Laser mirrors in a jointed arm must be kept free of dust and wiped-on disinfectant. Seven mirrors per system make 840 seals a year, and one seal should suit every joint.

Each mirror is 25 mm across and lies flush in the flat face of a round cap. The cap faces a flat surface with a 0.5 mm gap, which varies slightly as the mirror is tilted for alignment. The seal must not push the mirror out of line. In that surface two 17 mm bores, the beam's way in and its way out, come out at 45°, each as an oval 17 × 24 mm. The gap sets the ovals 1 mm apart, so together they open 17 × 25 mm. The beam itself is at most 7.3 mm across.

Datum: the mirror's centre. Five caps are 32 mm across, with six M2 screws crossing the gap at 14.25 mm radius, at 50, 90, 130, 230, 270 and 310°. Two caps are 46 mm across, with M3 screws at 18 mm radius.

The gap changes during alignment, so the seal has to be soft: a ring of closed-cell foam with an adhesive face. At 0.8 mm thick it is squeezed to 0.5 mm, which keeps it touching when the cap tilts, while the screws alone set the mirror.

The bore is 24 mm. That is 1 mm less than the long way of the 17 × 25 mm opening, so the foam stands 0.5 mm into it at each end. The beam covers only 7.3 × 10.3 mm of the mirror, so the foam stays out of it, and it overlaps the mirror's rim by 0.5 mm.

The outside is 32 mm, flush with the small caps. On the large caps it ends at 16 mm radius, inside their M3 screws at 18 mm, so the same ring fits both.

On the small caps the screws cross the ring itself. Six notches, 2.2 mm wide and open to the outside, let them pass. They leave just over 1 mm of unbroken foam round the bore. Laser cutting makes those thin bridges without a die.

The part in FreeCAD (millimetres):

```python
"""Mirror gasket. Keeps dust and disinfectant from the mirror's face; the notches pass the small caps' screws.
z = 0 is the surface that the cap faces, 0.5 under the mirror's centre."""

import FreeCAD as App
import Part
from FreeCAD import Vector

CLEAR = {2: 2.2, 2.5: 2.9, 3: 3.4, 4: 4.5, 5: 5.5, 6: 6.6, 8: 8.4, 12: 12.5}
GASKET_BORE, GASKET_T = 24, 0.8                     # self-adhesive foam, squeezed to the gap under each mirror's cap
PULL_ANGLES = (50, 130, 270)
PUSH_ANGLES = (90, 230, 310)
SMALL_D, SMALL_SCREW, SMALL_SCREW_R = 32, 2, 14.25

Z = Vector(0, 0, 1)

gasket = Part.makeCylinder(SMALL_D / 2, GASKET_T).cut(Part.makeCylinder(GASKET_BORE / 2, GASKET_T))
gasket = gasket.rotated(Vector(), Z, PULL_ANGLES[0])    # the rim's seam falls in a notch

# One notch along +x, round at the screw and open at the rim
r = CLEAR[SMALL_SCREW] / 2
outside = SMALL_D / 2 + r
sides = Part.makePolygon([
    Vector(SMALL_SCREW_R, -r, 0),
    Vector(outside, -r, 0),
    Vector(outside, r, 0),
    Vector(SMALL_SCREW_R, r, 0),
])
end = Part.Arc(Vector(SMALL_SCREW_R, r, 0), Vector(SMALL_SCREW_R - r, 0, 0), Vector(SMALL_SCREW_R, -r, 0))
notch = Part.Face(Part.Wire(sides.Edges + [end.toShape()])).extrude(Vector(0, 0, GASKET_T))

for angle in PULL_ANGLES + PUSH_ANGLES:
    gasket = gasket.cut(notch.rotated(Vector(), Z, angle))

result = gasket
Part.show(result)
```
